- Keeps spray and hose water out of a console, between its sloping face and a removable screen panel.
- Zero: 0.3 mm below the panel's lower edge, on the centre-line.
- Panel: 354 mm wide, from 0.3 to 253.7, flat.
- Face behind it: flat, with a window 314 mm wide from 22 to 234.
- Four spacers, 10 mm across, hold panel and face 2 mm apart. They stand at x ±167.5, heights 12 and 242.
- Ribs on the panel's back, 300 mm long, pass through the window.
- The panel is taken off many times; the seal must stay in place.
- 0 to 40 °C, crop chemicals. 50 a year.

With the gap fixed at 2 mm by the spacers, the seal only has to fill it and keep pressing. I use closed-cell EPDM foam 3 mm thick. Squeezed by a third, it closes small waves in the welded face without bowing the panel much, and closed cells don't soak up water.

It is one frame cut from sheet, 354 × 252.5 mm. Strips would need four corner joints, and each could leak. The height stays 0.5 mm inside the panel at top and bottom, so no foam shows when it is squeezed.

The lands are 10 mm wide at top and bottom and 20 mm at the sides. The sides need more, because the spacers stand in them: each 10.5 mm hole still has over 4 mm of foam all round. The 314 mm opening lets the panel's ribs pass.

A self-adhesive back holds the frame to the face when the panel comes off.

The model, in CadQuery:

```python
"""Upper gasket."""

import math
import cadquery as cq

SIDES = (-1, 1)
THIN = 1.52
FOAM_SET = 2 / 3  # foam is squeezed by a third
CONSOLE_HALF = 177
CONSOLE_TOP = 675
KNEE_Z = 427
LEAN = 15
CONSOLE_IN = CONSOLE_HALF - THIN
SLOPE_L = (CONSOLE_TOP - KNEE_Z) / math.cos(math.radians(LEAN))
RAIL = 15.875
RAIL_X = CONSOLE_IN - RAIL / 2
UPPER_RAIL, UPPER_MID = (246, 115, 80), 127  # the second number is half the height between the panel's screws, which pass through the spacers; the first and third aren't used here
UPPER_PANEL = (0.3, SLOPE_L - 3)
FACE_SET = 2
GASKET_W = 10
WINDOW_W = 314

UPPER_SCREWS = [(a * RAIL_X, UPPER_MID + b * UPPER_RAIL[1]) for a in SIDES for b in SIDES]
span = UPPER_PANEL
height = span[1] - span[0] - 1
thickness = FACE_SET / FOAM_SET

window = (
    cq.Workplane("XY", origin=(0, sum(span) / 2, 0))
    .box(WINDOW_W, height - 2 * GASKET_W, thickness, centered=(True, True, False))
    .edges("|Z")
    .fillet(3)
)

result = (
    cq.Workplane("XY", origin=(0, sum(span) / 2, 0))
    .box(2 * CONSOLE_HALF, height, thickness, centered=(True, True, False))
    .edges("|Z")
    .fillet(2)
    .cut(window)
    # for the spacers that set its squeeze
    .cut(cq.Workplane("XY").pushPoints(UPPER_SCREWS).circle(10.5 / 2).extrude(thickness))
)
```
